In the middle of our auger, two opposite blades take the snow that the spirals bring in from both sides and fling it up a duct 94 mm wide. Design the blade.

It stands on a steel tube of 60 mm diameter. The spirals begin 46 mm either side of the middle. The housing curves round the auger at 115 mm from the axis, and the blade should sweep it closely without touching. Speed is 1,210 rpm.

If a stone wedges at the tip, a bolt in the drive lets go at 42 N m; the blade must survive that without bending. Wet snow, ice and grit. 240 a year.

A flat radial blade throws well enough and is the cheapest thing to cut: 4 mm S235 by laser, then welded on edge to the tube. A curved one would need forming and gain little over so short a sweep.

It reaches from the tube's surface to 110 mm from the axis, 80 mm in all, and leaves 5 mm to the housing. The tip runs at 13.9 m/s. The width is 92 mm, which fills the space between the spirals and passes the duct's mouth with 1 mm to spare on each side.

The jam decides the thickness. 42 N m at 110 mm is 382 N on the tip. At the root that gives 382 × 80 / (92 × 4² / 6) = 125 MPa, about half the steel's 235 MPa yield, so the bolt goes first. The outer corners are rounded to 2 mm.

The model, in CadQuery:

```python
"""Paddle."""

import cadquery as cq

AUGER_D = 220
AUGER_TUBE_D = 60
PADDLE_W, PADDLE_T = 92, 4

result = (
    cq.Workplane("XZ")
    .moveTo((AUGER_TUBE_D + AUGER_D) / 4, 0)
    .rect((AUGER_D - AUGER_TUBE_D) / 2, PADDLE_W)
    .extrude(PADDLE_T / 2, both=True)
    .edges("|Y and >X")
    .fillet(2)
)
```
